Turned through a pair of mitre gears, this screw moves a milling machine's quill by hand. Heights count from the point where the gears' axes cross. Above it, a bronze nut Tr20x4, 40 mm long, travels from 100–140 mm down to 30–70 mm; the room ends at 140 mm, and the passage is 22 mm wide. Below it, the mitre gear, bored 14 mm, occupies 17 to 34 mm, with a 4 mm cross pin at 28.5 mm. A fixed bush bored 14.02 mm follows, from 34 to 85 mm, and an M12 locknut goes under that. Drilling pulls the screw upward with up to 4.5 kN. 300 a year; greased.

The pull runs from the bronze nut down to the locknut, so the screw is loaded in tension and can't buckle. Its upper end can therefore stay free.

I turn it from C45 bar, with the Tr20x4 thread from 20 to 138 mm above the crossing. That covers the nut's travel except for 2 mm at the very top, and keeps 2 mm clear of the room's end.

At 17 mm below the crossing, the 20 mm body steps down to 13.98 mm. The shoulder locates the gear, and the same diameter runs on through the bush. It ends at 85.15 mm, so the locknut seats there and leaves 0.15 mm of end play.

The weakest section is the 9.4 mm relief before the M12 thread: 4500 / 69 = 65 MPa. A centre in the top end supports the bar while it is turned.

The part in build123d (millimetres):

```python
"""Quill screw. Tr20x4; z runs down from the mitre gears' apex."""

from math import atan2, ceil, cos, dist, radians, sin
from build123d import *

CUT = Mode.SUBTRACT
UP = (Align.CENTER, Align.CENTER, Align.MIN)
WAYS = {"+x": (1, 0, 0), "-x": (-1, 0, 0), "+y": (0, 1, 0), "-y": (0, -1, 0), "+z": (0, 0, 1), "-z": (0, 0, -1)}
NEXT = {"x": "+y", "y": "+z", "z": "+x"}


def place(x, y, z, way="+z", spin=0):
    """Where a round piece lies: its own z points along way, its own x along the next axis (x: y, y: z, z: x), turned by spin."""
    return Plane((x, y, z), x_dir=WAYS[NEXT[way[1]]], z_dir=WAYS[way]).location * Rot(0, 0, spin)


def point(axis, at, along):
    """The point at `along` on a line parallel to axis; at: the two other coordinates, in the order x, y, z."""
    k = "xyz".index(axis)
    return (*at[:k], along, *at[k:])


def outline(corners):
    """A face through corners (u, v) or (u, v, radius)."""
    face = Face(Wire.make_polygon([c[:2] for c in corners]))
    for u, v, r in (c for c in corners if len(c) == 3 and c[2]):
        face = face.fillet_2d(r, [min(face.vertices(), key=lambda corner: dist((corner.X, corner.Y), (u, v)))])
    return face if face.normal_at().Z > 0 else -face


def bosses(axis, spots, d, start, end, mode=Mode.ADD):
    """Cylinders along an axis, one at each spot."""
    with Locations([place(*point(axis, at, min(start, end)), "+" + axis) for at in spots]):
        Cylinder(d / 2, abs(end - start), align=UP, mode=mode)


def holes(axis, spots, d, start, end):
    bosses(axis, spots, d, start, end, CUT)


def lathe(profile, mode=Mode.ADD):
    """Revolves a profile of (diameter, z) or (diameter, z, radius) about z."""
    revolve(outline([(p[0] / 2, *p[1:]) for p in profile]).moved(Plane.XZ.location), Axis.Z, mode=mode)


def stepped(steps, bore=0, start=0, edge=0.5):
    """Turns steps of (diameter, z at which it ends) from z = start, with both ends chamfered."""
    profile, z = [], start
    for d, end in steps:
        profile += [(d, z), (d, end)]
        z = end
    first, last = steps[0][0], steps[-1][0]
    lathe([(bore, start), (first - 2 * edge, start), (first, start + edge), *profile[1:-1], (last, z - edge), (last - 2 * edge, z), (bore, z)])


def centre_holes(start=None, end=None):
    """60 degree centres for turning and grinding."""
    with Locations([place(0, 0, z, way) for z, way in ((start, "+z"), (end, "-z")) if z is not None]):
        Cone(CENTRE_D / 2, 0, CENTRE_D * cos(radians(30)), align=UP, mode=CUT)


def toe_face(size, mate=None):
    """From a bevel gear's apex to its small end's face; mate: the other gear's teeth, unless the two are equal."""
    module, teeth, face = size[:3]
    mate = mate or teeth
    cone = atan2(teeth, mate)
    return ceil((module * mate / 2 - face * cos(cone)) * (1 + 4.4 * sin(cone) / mate))


CENTRE_D = 5
HEAD_Z = (-295, 280)
QUILL_WHEEL_Z = -190
LUG_Z = (-90, -50)
SMALL_MITRE = (2, 20, 8, 26, 34)
MITRE_BORE = 14
MITRE_PIN_Z = 28.5
QUILL_BUSH = (SMALL_MITRE[4], QUILL_WHEEL_Z - HEAD_Z[0] - 20)
QUILL_NUT_SEAT = QUILL_BUSH[1] + 0.15  # leaves the screw its end play

with BuildPart() as screw:
    stepped([(20, toe_face(SMALL_MITRE)), (MITRE_BORE - 0.02, QUILL_NUT_SEAT), (9.4, QUILL_BUSH[1] + 3), (12, QUILL_BUSH[1] + 18)], start=QUILL_WHEEL_Z - LUG_Z[1] + 2)
    centre_holes(QUILL_WHEEL_Z - LUG_Z[1] + 2)
    holes("x", [(0, MITRE_PIN_Z)], 4, -10, 10)

result = screw.part
```
